This plate holds a plug-in card in a server's rear wall. Sizes are in mm: x from the flange's seat, y inward from the outer face, z from the flange's foot.

- Chassis: 0.86 sheet, 120.02 long, face from z 3.17 to 21.59. Flange 11.43 deep; its screw slot is 4.42 wide at y -5.08, its edge notch centred at z 9.15. Tongue 10.2 wide.
- Board: underside at z 4.44; 3.18 holes for #4-40 screws from above, at x 41.61 and 95.51, y 9.4.
- Port nose: 19 x 7.4, centred at x 59.86, z 10.11. A 23 x 11.4 conductive seal presses on the inner face around it.
- Labels on the outer face, width along x: 10 x 15, centred at x 14.76, z 12.4; 5 x 17, centred at x 72.36, z 11.9.
- Let out air that carries 10 W, through openings of 3 at most.
- Load: the cables put up to 41 N inward or 33 N outward on one board hole; the host's slot also holds the board.
- Dry indoor air; 100,000 a year.

The chassis fixes the outline and the sheet, so the free choices are the tabs, the window, the vents and the stiffening. DC01 steel suits a progressive die, and nickel gives the seal a conducting face.

Two tabs are bent in under the board. Plain sheet would give a #4-40 screw 0.86 / 0.635 = 1.4 turns of thread; a 0.9 mm extruded collar makes it 2.8. Reliefs beside each tab keep the bend from tearing.

The window leaves 0.4 mm round the nose, and the seal still overlaps its edge by 1.6 mm. This window weakens the face, so the lip along the far edge deepens there from 2.3 to 3.7 mm.

The face has 135 staggered holes of 1.8 mm. The labels cover 22 of them, so the air leaves through the other 113. The webs between holes are 0.68 mm, thinner than the sheet, so neighbouring holes should be pierced in separate stations. Bending under the cable loads is shared with the slot and must be tested.

The model, in CadQuery:

```python
"""Bracket."""

from math import cos, radians, sin, tan
import cadquery as cq

BOARD_T, BOARD_Z = 1.57, 4.44
BOARD_TOP = BOARD_Z + BOARD_T
MOUNT_Y = 9.4
MOUNT_XS = (-63.25, -9.35)
SHEET, BEND_R = 0.86, 0.5
BRACKET_X, BRACKET_L = -104.86, 120.02
FACE_LOW, FACE_TOP = 3.17, 21.59
FLANGE_L, FLANGE_TOP, NECK_LOW, NECK_TOP = 11.43, 19.05, 2.92, 4.56
SLOT_Y, SLOT_W = 5.08, 4.42
NOTCH_Y, NOTCH_Z, NOTCH_W, NOTCH_MOUTH = 7.24, 9.15, 3.05, 4.6
TONGUE_X, TONGUE_STEP, TONGUE_R, TIP_L, TIP_ANGLE = 112.75, 4.11, 1.91, 5.07, 5
TAB_W, TAB_L, TAB_R, RELIEF_W, RELIEF_DEPTH = 6.35, 12.57, 1.27, 1.5, 0.45
TAB_XS = [x - BRACKET_X for x in MOUNT_XS]
THREAD_D = 2.845
COLLAR_H = 0.9
LIP_FROM, LIP_TO, LIP_L = 25.4, 93, 2.3
WIDE_FROM, WIDE_TO, WIDE_L = 46, 83, 3.7
VENT_D, VENT_X, VENT_Z, VENT_DX, VENT_DZ, VENT_COLUMNS, VENT_ROWS = 1.8, 5.1, 7.3, 1.9, 1.6, 55, 7
PLAIN_COLUMNS, PORT_COLUMNS, RELIEF_COLUMNS = range(12, 16), range(23, 36), (17, 21, 45, 49)
WINDOW_GAP, WINDOW_R = 0.4, 0.8
PORT_X = -45
NOSE_W = 19
NOSE_LOW = 0.4
NOSE_H = 7.8
GASKET_Z = (NOSE_LOW + NOSE_H) / 2
FRONT = cq.Plane.named("XZ", origin=(0, SHEET, 0))  # the bracket's inner face, looking out


def rounded(corners):
    """A face from corners (u, v) or (u, v, radius)."""
    points = [corner[:2] for corner in corners]
    face = cq.Sketch().polygon([*points, points[0]])
    for u, v, radius in (corner for corner in corners if len(corner) == 3):
        face = face.vertices(cq.selectors.NearestToPointSelector((u, v, 0))).fillet(radius).reset()
    return face


def vent_places():
    """The staggered field, less what port, reliefs and the plain strip for marks take."""
    return [(VENT_X + i * VENT_DX, VENT_Z + j * VENT_DZ) for i in range(VENT_COLUMNS) for j in range(VENT_ROWS)
            if (i + j) % 2 and i not in PLAIN_COLUMNS
            and not (i in PORT_COLUMNS and j < VENT_ROWS - 1) and not (i in RELIEF_COLUMNS and j == 0)]


TAB_ROOT, LIP_ROOT = BOARD_Z + BEND_R, FACE_TOP - SHEET - BEND_R
WINDOW_AT, WINDOW = (PORT_X - BRACKET_X, BOARD_TOP + GASKET_Z), (NOSE_W + 2 * WINDOW_GAP, NOSE_H - NOSE_LOW + 2 * WINDOW_GAP)
LOW_NECK = [(NECK_LOW, 0, 1), (NECK_LOW + FACE_LOW, FACE_LOW, 1)]
TOP_NECK = [(NECK_TOP + FACE_TOP - FLANGE_TOP, FACE_TOP, 1), (NECK_TOP, FLANGE_TOP, 1)]
TONGUE = [(TONGUE_X - TONGUE_STEP, FACE_LOW, 1), (TONGUE_X, FACE_LOW + TONGUE_STEP, 1), (BRACKET_L, FACE_LOW + TONGUE_STEP, TONGUE_R),
          (BRACKET_L, FACE_TOP - TONGUE_STEP, TONGUE_R), (TONGUE_X, FACE_TOP - TONGUE_STEP, 1), (TONGUE_X - TONGUE_STEP, FACE_TOP, 1)]
FLANGE = [(-FLANGE_L, FLANGE_TOP, 1), (-FLANGE_L, NOTCH_Z + NOTCH_MOUTH / 2, 0.5), (-NOTCH_Y, NOTCH_Z + NOTCH_W / 2, 0.5),
          (-NOTCH_Y, NOTCH_Z - NOTCH_W / 2, 0.5), (-FLANGE_L, NOTCH_Z - NOTCH_MOUTH / 2, 0.5), (-FLANGE_L, 0, 1.5),
          (-SLOT_Y - SLOT_W / 2, 0, 1), (-SLOT_Y - SLOT_W / 2, FACE_LOW + SLOT_W / 2, 2.2),
          (-SLOT_Y + SLOT_W / 2, FACE_LOW + SLOT_W / 2, 2.2), (-SLOT_Y + SLOT_W / 2, 0, 0.5)]
LIP = [(LIP_TO, LIP_L, 0.5), (WIDE_TO, LIP_L, 0.5), (WIDE_TO - WIDE_L + LIP_L, WIDE_L, 0.5),
       (WIDE_FROM + WIDE_L - LIP_L, WIDE_L, 0.5), (WIDE_FROM, LIP_L, 0.5), (LIP_FROM, LIP_L, 0.5)]


def reliefs(start, end, edge, root):
    """The corners before and after a tab or lip that leaves an edge between start and end."""
    way = RELIEF_W if end > start else -RELIEF_W
    floor = root + (RELIEF_DEPTH if root > edge else -RELIEF_DEPTH)
    return ([(start - way, edge, 1), (start - way, floor, 0.7), (start, floor, 0.43)],
            [(end, floor, 0.43), (end + way, floor, 0.7), (end + way, edge, 1)])


half, outline = SHEET / 2, [(-SHEET, 0), *LOW_NECK]
for x in TAB_XS:
    before, after = reliefs(x - TAB_W / 2, x + TAB_W / 2, FACE_LOW, TAB_ROOT)
    outline += [*before, (x - TAB_W / 2, TAB_ROOT), (x + TAB_W / 2, TAB_ROOT), *after]
before, after = reliefs(LIP_TO, LIP_FROM, FACE_TOP, LIP_ROOT)
outline += [*TONGUE, *before, (LIP_TO, LIP_ROOT), (LIP_FROM, LIP_ROOT), *after, *TOP_NECK, (-SHEET, FLANGE_TOP)]

# flange, face and bent tip, seen from above
angle = radians(TIP_ANGLE)
tip = (BRACKET_L - TIP_L + TIP_L * cos(angle), half - TIP_L * sin(angle))
miter = half * tan(angle / 2)
strip = [(-SHEET, -FLANGE_L), (-SHEET, SHEET, BEND_R + SHEET), (BRACKET_L - TIP_L + miter, SHEET, BEND_R + SHEET),
         (tip[0] + half * sin(angle), tip[1] + half * cos(angle)), (tip[0] - half * sin(angle), tip[1] - half * cos(angle)),
         (BRACKET_L - TIP_L - miter, 0, BEND_R), (0, 0, BEND_R), (0, -FLANGE_L)]
blank = cq.Workplane(FRONT).placeSketch(rounded(outline)).extrude(FLANGE_L + SHEET)
window = (
    cq.Workplane("XZ", origin=(WINDOW_AT[0], SHEET, WINDOW_AT[1]))
    .rect(*WINDOW)
    .extrude(FLANGE_L)
    .edges("|Y")
    .fillet(WINDOW_R)
)
vents = cq.Workplane(FRONT).pushPoints(vent_places()).circle(VENT_D / 2).extrude(FLANGE_L)
bracket = cq.Workplane("XY").placeSketch(rounded(strip)).extrude(FACE_TOP).intersect(blank).cut(window).cut(vents)

# screw slot and notch of the flange
flange = cq.Workplane("YZ").placeSketch(rounded([(0, FLANGE_TOP), *FLANGE, (0, 0)])).extrude(-SHEET)
waste = (
    cq.Workplane("XY")
    .box(SHEET, FLANGE_L, FLANGE_TOP, centered=False)
    .translate((-SHEET, -FLANGE_L, 0))
    .cut(flange)
)
bracket = bracket.cut(waste)

tab_profile = rounded([(0, TAB_ROOT + 0.01), (0, BOARD_Z - SHEET, BEND_R + SHEET), (TAB_L, BOARD_Z - SHEET),
                       (TAB_L, BOARD_Z), (SHEET, BOARD_Z, BEND_R), (SHEET, TAB_ROOT + 0.01)])
for x in TAB_XS:
    tab = (
        cq.Workplane("YZ", origin=(x - TAB_W / 2, 0, 0))
        .placeSketch(tab_profile)
        .extrude(TAB_W)
        .edges("|Z")
        .edges(">Y")
        .fillet(TAB_R)
    )
    bracket = bracket.union(tab)

mounts = [(x, MOUNT_Y) for x in TAB_XS]
collar_plane = cq.Plane.named("XY", origin=(0, 0, BOARD_Z - SHEET - COLLAR_H))
collars = cq.Workplane(collar_plane).pushPoints(mounts).circle((THREAD_D + SHEET) / 2).extrude(COLLAR_H)
threads = cq.Workplane(collar_plane).pushPoints(mounts).circle(THREAD_D / 2).extrude(COLLAR_H + SHEET)
bracket = bracket.union(collars).cut(threads)

# the stiffening lip
lip_profile = rounded([(0, LIP_ROOT - 0.01), (0, FACE_TOP, BEND_R + SHEET), (WIDE_L, FACE_TOP),
                       (WIDE_L, FACE_TOP - SHEET), (SHEET, FACE_TOP - SHEET, BEND_R), (SHEET, LIP_ROOT - 0.01)])
lip_outline = cq.Workplane("XY").placeSketch(rounded([(LIP_FROM, 0), (LIP_TO, 0), *LIP])).extrude(FACE_TOP)
lip = (
    cq.Workplane("YZ", origin=(LIP_FROM, 0, 0))
    .placeSketch(lip_profile)
    .extrude(LIP_TO - LIP_FROM)
    .intersect(lip_outline)
)

result = bracket.union(lip)
```
